For a small wheel dresser we want a handle that finger and thumb pinch to push a slide to and fro over 50 mm. It sits on the flat, upright side of the slide, a hardened steel plate 71 mm long and 6.5 mm thick.

Take the midpoint between two M4 threads as the datum. The threads are 20 mm apart along the stroke and go through the plate; a screw must not reach past its back. Two flush screw heads lie 16 mm either side of the datum and 5.1 mm higher; they may be covered.

The push is 20 N at most, with an odd knock. The handle may stand out 16 mm from the plate and reach 12 mm below the datum. Hands are oily, and there is coolant mist and grinding dust. Volume: 2,000 a year, every one alike.

Oil, coolant and knocks suit a glass-filled nylon, PA6-GF30. At 2,000 a year a simple two-plate mould is reasonable, provided nothing needs a side core. So every recess opens to the front or the back, and the outside has 1 degree of draft both ways from a parting on the grip's axis.

The body is a 13 mm round, 36 mm long, with a flat back; it stands out 12 mm. Shallow dishes, 1.5 mm deep at 80 mm radius, give finger and thumb a place to push from in both directions.

M4 x 8 screws sit in counterbores on a 3 mm floor. They reach 5 mm into the 6.5 mm plate and so stay short of its back. The counterbores are 8.4 mm at the mouth, which leaves room for the 7 mm heads after draft. A core from the back, 7 x 4.5 mm and 8.5 mm deep, takes out the thick middle between the screws.

The model, in build123d:

```python
"""Grip."""

from math import radians, tan
from build123d import *

M4, M5 = 4, 5
CLEAR = {M4: 4.5, M5: 5.5}
ROOT_R = 0.5
GRIP_D = 13
GRIP_L = 36
GRIP_EDGE = 1
GRIP_BACK = 5.5
GRIP_PITCH, GRIP_CBORE, GRIP_FLOOR = 20, 8.4, 3
DISH_R, DISH_DEPTH = 80, 1.5
PANEL_L, PANEL_W, PANEL_DEPTH = 10, 4.5, 1
CORE_L, CORE_W, CORE_DEPTH, DRAFT = 7, 4.5, 8.5, 1  # cored from the back
ON_FLOOR = (Align.CENTER, Align.CENTER, Align.MIN)


def pair(pitch):
    return -pitch / 2, pitch / 2


def grip_body():
    """The grip's outside: along x, flat back down, drafted both ways from the parting at z = 0."""
    with BuildPart() as body:
        Cylinder(GRIP_D / 2, GRIP_L, rotation=(0, 90, 0))
        chamfer(body.edges().filter_by(GeomType.CIRCLE), GRIP_EDGE)
        split(bisect_by=Plane.XY.offset(-GRIP_BACK))
        with BuildSketch():
            Rectangle(GRIP_L, 2 * GRIP_D)
        extrude(amount=GRIP_D, both=True, taper=DRAFT, mode=Mode.INTERSECT)
        with Locations([(0, y) for y in pair(GRIP_D + 2 * (DISH_R - DISH_DEPTH))]):  # dishes for finger and thumb
            for turn in (0, 180):
                Cone(DISH_R, DISH_R + GRIP_D * tan(radians(DRAFT)), GRIP_D, rotation=(turn, 0, 0), align=ON_FLOOR, mode=Mode.SUBTRACT)
    return body.part


body = grip_body()
with BuildPart() as grip:
    add(body)
    with BuildSketch(Plane.XY.offset(GRIP_D / 2)), GridLocations(GRIP_PITCH, 0, 2, 1):  # counterbores
        Circle(GRIP_CBORE / 2)
    extrude(amount=GRIP_FLOOR - GRIP_BACK - GRIP_D / 2, taper=DRAFT, mode=Mode.SUBTRACT)
    with BuildSketch(Plane.XY.offset(GRIP_D / 2)):  # sunk panel
        RectangleRounded(PANEL_L, PANEL_W, ROOT_R)
    extrude(amount=-PANEL_DEPTH, taper=DRAFT, mode=Mode.SUBTRACT)
    with BuildSketch(Plane.XY.offset(-GRIP_BACK)), GridLocations(GRIP_PITCH, 0, 2, 1):  # screw holes
        Circle(CLEAR[M4] / 2)
    extrude(amount=GRIP_FLOOR, taper=DRAFT, mode=Mode.SUBTRACT)
    with BuildSketch(Plane.XY.offset(-GRIP_BACK)):  # core
        RectangleRounded(CORE_L, CORE_W, GRIP_EDGE)
    extrude(amount=CORE_DEPTH, taper=DRAFT, mode=Mode.SUBTRACT)

result = grip.part
```
